- Reinforces the welded joints of an aircraft's roof frame, above and below, on both sides: 20,000 a year.
- Datum: the aircraft's centreline and the front tie beam's axis. All beams are aluminium, 70 mm wide and 90 mm high, tops and bottoms flush. The spars have 5 mm sides and 12 mm tops and bottoms, the longerons 4 mm walls.
- Longeron: axis 170 mm out, from 90 mm ahead to 1,540 mm aft.
- The first and last tie beams cross the centreline at 0 and 1,460 mm aft. There the plates of both sides meet and are welded together.
- Two spars meet the longeron's outer side level with the tie beams. The front one runs outward and 56.7° ahead of abeam, the rear one outward and 48.8° aft of abeam.
- Load: 2,900 N up on each spar, at most 2,133 mm from the longeron's side.
- Roof bosses 13 mm across stand on both tie beams, 80 mm out.
- Posts, 70 by 60 mm, are welded under the frame on the longeron's axis, 495 and 950 mm aft.

At the longeron the front spar bends with 2,900 N × 2.133 m = 6.2 kN m. On its butt weld alone that is about 100 MPa, too near the 110 MPa that 6061 keeps there. Plates of 6 mm above and below, 84 mm wide, bring it to about 62 MPa. The highest stress is then beside the plates' welded tips, where the bare spar bends with 2,900 N × 1.877 m = 5.4 kN m: about 88 MPa, a fifth under the 110 MPa.

One flat plate covers both spar joints and both tie beams of a side, joined by a 92 mm strip along the longeron. The strip is also the seat for the posts. And it carries load: at the first post the longeron bends with 2,900 N × 2.28 m = 6.6 kN m, about 87 MPa with the strips above and below, but about 220 MPa without them. So it must not be cut away to save weight. Turned over, the same plate serves the other side, so all four are one laser-cut piece.

Along longeron and tie beams the plates overhang by at least 7 mm, a ledge for fillet welds. Toward the spar's outer part they narrow to 50 mm with rounded tips, so that stiffness fades instead of stopping at a weld across the full width. Large radii join the branches. Two 18 mm holes let the roof's bosses through to the tie beams.

The part in CadQuery (millimetres):

```python
"""Spar cap, as it lies on top of the left side: x runs out from the centreline, y aft, and the front tie beam's axis is at y = 780."""

import cadquery as cq

ARMS = {"front": ((565, 230, 1915), (1375, -1005, 1960)),
        "rear": ((590, 2680, 1915), (1335, 3530, 1960))}  # joint, motor
SPAR_CAP_T, SPAR_CAP_X, SPAR_CAP_HALF, SPAR_CAP_END = 6, (120, 212), 42, (-400, 25)  # plates over and under the joints of spars, longerons and tie beams; end: place on the spar, half width
ROOF_TIE_Y = (780, 2240)
ROOF_BOSS = 13
ROOF_SCREW_X = 80


def arm_frame(kind):
    """Origin in the joint face, x level toward the motor, z up."""
    (x0, y0, z0), (x1, y1, _) = ARMS[kind]
    return cq.Plane(origin=(x0, y0, z0), xDir=(x1 - x0, y1 - y0, 0), normal=(0, 0, 1))


def spar_cap_end(kind, tie_y, way):
    """From the longeron's outside, out along the front (way 1) or rear spar, and back over the tie beam."""
    plane, (end, half) = arm_frame(kind), SPAR_CAP_END
    outer, inner = (plane.toWorldCoords((0, edge * way * SPAR_CAP_HALF, 0)) for edge in (1, -1))
    slope, far, near = plane.xDir.y / plane.xDir.x, tie_y - way * SPAR_CAP_HALF, tie_y + way * SPAR_CAP_HALF
    tip = [(*plane.toWorldCoords((end, edge * way * half, 0)).toTuple()[:2], 20) for edge in (1, -1)]
    return [(SPAR_CAP_X[1], outer.y + (SPAR_CAP_X[1] - outer.x) * slope, 200), *tip,
            (inner.x + (far - inner.y) / slope, far, 80), (0, far, 0), (0, near, 0), (SPAR_CAP_X[0], near, 60)]


outline = [*spar_cap_end("front", ROOF_TIE_Y[0], 1), *spar_cap_end("rear", ROOF_TIE_Y[-1], -1)[::-1]]  # corners (x, y, radius)

panel = (
    cq.Workplane("XY")
    .polyline([(x, y) for x, y, _ in outline])
    .close()
    .pushPoints([(ROOF_SCREW_X, y) for y in ROOF_TIE_Y])
    .circle((ROOF_BOSS + 5) / 2)
    .extrude(SPAR_CAP_T)
)
for x, y, radius in outline:
    if radius:
        panel = panel.edges(cq.selectors.NearestToPointSelector((x, y, SPAR_CAP_T / 2))).fillet(radius)

result = panel
```
